- Closes one end of a ball guide and turns two streams of 3 mm balls from the loaded rows into their return holes.
- Datum: block's end face, centre line, ball height; "out" means away from the block.
- Loaded rows at ±14.75 across, partly in the block, partly in grooves of the moving table. Return holes 3.3 mm at ±9.75.
- Inner guides: half-round, 1.6 mm radius, at ±12.25, from 1.9 above to 3.5 below.
- Block: M2 threads at ±5.5, 2.7 below, each in a 4 mm counterbore 1 mm deep.
- A flat scraper plate, 27 wide, lies on the outer face under the same screws.
- Room: table channel 30 wide, roof 4 above, frame 5.5 below, 5.7 out.
- Greased, some dust and oil mist. 4,000 a year.

Curved ball tracks in a piece this small call for moulding, and acetal slides well against steel balls. All hollows open toward the block, so one core forms them.

The outside is 29 by 8.5 mm and 5 mm thick, with 0.6 degrees of draft. Each turn is a half ring of 3.3 mm section on a 2.5 mm radius. It gives the ball 0.15 mm all round and leaves 0.85 mm of wall behind it.

Part of each loaded ball lies in the table's groove, so the cover must fetch it out. A rounded scoop, 2.7 mm in diameter, reaches into that groove. It starts 2 mm from the block, where the ball has already begun to turn.

Spigots 3.8 mm in diameter locate the cover in the block's counterbores, so the M2 screws only clamp. A T-shaped hollow, 3.5 mm deep, and two small core holes thin the middle, which would otherwise sink as it cools.

CAD program (build123d, mm):

```python
"""Ball cover. Origin: on the block's end face, level with the balls; z points away from the block and y up."""

import math
from build123d import *

EDGE = 0.3  # broken edges and hole mouths
LEAD_IN = 0.5
MOULD_PLAY = 0.1  # on each side of a moulded piece in its seat
DRILL_POINT = 140
BALL_Y = 14.75
TURN_R, RETURN_D = 2.5, 3.3
BLOCK_W = 29
COVER_T, COVER_UP, COVER_DOWN, COVER_R, DRAFT = 5, 3.3, 5.2, 0.6, 0.6
COVER_SCREW_Y, COVER_SCREW_DOWN, COVER_HOLE = 5.5, 2.7, 2.2
SPIGOT_D, SPIGOT_L = 4, 0.8
SCOOP_D, SCOOP_FROM = 2.7, 2  # the scoop reaches into the table's raceway and lifts the balls out of it
CORING_W, CORING_STEM, CORING_WALL, CORING_DEEP = 13.4, 5, 1.3, 3.5
CORE_PIN_D, CORE_PIN_Y, CORE_PIN_DOWN = 1.6, 8.8, 3.4
GUIDE_R, GUIDE_UP, GUIDE_DOWN = 1.6, 1.9, 3.5
TURN_Y = BALL_Y - TURN_R
DOWN = (0, 0, -1)
FAR = (0, 1, 0)


def outline(corners, plane=Plane.XZ):
    """A sketch through the corners; on XZ they are (radius, z) of a turned piece."""
    with BuildSketch(plane) as sketch:
        Polygon(*corners, align=None)
    return sketch.sketch


def holes(mouths, facing, *steps, edge=EDGE, point=False):
    """Cuts a stepped hole, (diameter, depth) from the mouth inward, at each mouth in a face that looks along facing."""
    first = steps[0][0] / 2
    corners, top = [(0, 0), *[(first + edge, 0)] * bool(edge)], edge
    for d, deep in steps:
        corners += [(d / 2, -top), (d / 2, -deep)]
        top = deep
    corners.append((0, -top - point * steps[-1][0] / 2 / math.tan(math.radians(DRILL_POINT / 2))))
    with BuildPart() as cutter:
        revolve(outline(corners), Axis.Z)
    with Locations(*[Plane(mouth, z_dir=facing) for mouth in mouths]):
        add(cutter.part, mode=Mode.SUBTRACT)


def cover_blank():
    """The ball cover's drafted outside, before its hollows."""
    with BuildPart() as blank:
        with BuildSketch(), Locations((0, (COVER_UP - COVER_DOWN) / 2)):
            RectangleRounded(BLOCK_W, COVER_UP + COVER_DOWN, COVER_R)
        extrude(amount=COVER_T, taper=DRAFT)
        with Locations((-BALL_Y, 0, 0), (BALL_Y, 0, 0)):
            Cone(SCOOP_D / 2, SCOOP_D / 2 - COVER_T * math.tan(math.radians(DRAFT)), COVER_T, align=(Align.CENTER, Align.CENTER, Align.MIN))
    return blank.part


screws = [(s * COVER_SCREW_Y, -COVER_SCREW_DOWN) for s in (-1, 1)]
with BuildPart() as cover:
    add(cover_blank())
    with Locations(*[(s * (BLOCK_W + SCOOP_D) / 2, 0, 0) for s in (-1, 1)]):
        Box(SCOOP_D, RETURN_D, 2 * SCOOP_FROM, mode=Mode.SUBTRACT)
    for s in (-1, 1):
        # The outer wall of the turn, and the seat of the return guide
        with BuildSketch(), Locations((s * TURN_Y, 0)):
            Rectangle(TURN_R, RETURN_D, align=(Align.MIN, Align.CENTER))
            with Locations((TURN_R, 0)):
                Circle(RETURN_D / 2)
        revolve(axis=Axis((s * TURN_Y, 0, 0), FAR), mode=Mode.SUBTRACT)
        with Locations(Plane((s * TURN_Y, (GUIDE_UP - GUIDE_DOWN) / 2, 0), z_dir=FAR)):
            Cylinder(GUIDE_R + MOULD_PLAY, GUIDE_UP + GUIDE_DOWN + 2 * MOULD_PLAY, mode=Mode.SUBTRACT)
    with BuildSketch() as coring:
        with Locations((0, COVER_UP - CORING_WALL)):
            Rectangle(CORING_W, COVER_UP - CORING_WALL + LEAD_IN, align=(Align.CENTER, Align.MAX))
            Rectangle(CORING_STEM, COVER_UP + COVER_DOWN - 2 * CORING_WALL, align=(Align.CENTER, Align.MAX))
        fillet(coring.vertices(), COVER_R)
    extrude(amount=CORING_DEEP, taper=2 * DRAFT, mode=Mode.SUBTRACT)
    holes([(s * CORE_PIN_Y, -CORE_PIN_DOWN, 0) for s in (-1, 1)], DOWN, (CORE_PIN_D, CORING_DEEP), edge=0)
    with Locations(*screws):
        Cylinder(SPIGOT_D / 2 - MOULD_PLAY, SPIGOT_L, align=(Align.CENTER, Align.CENTER, Align.MAX))
        Hole(COVER_HOLE / 2)

result = cover.part
```
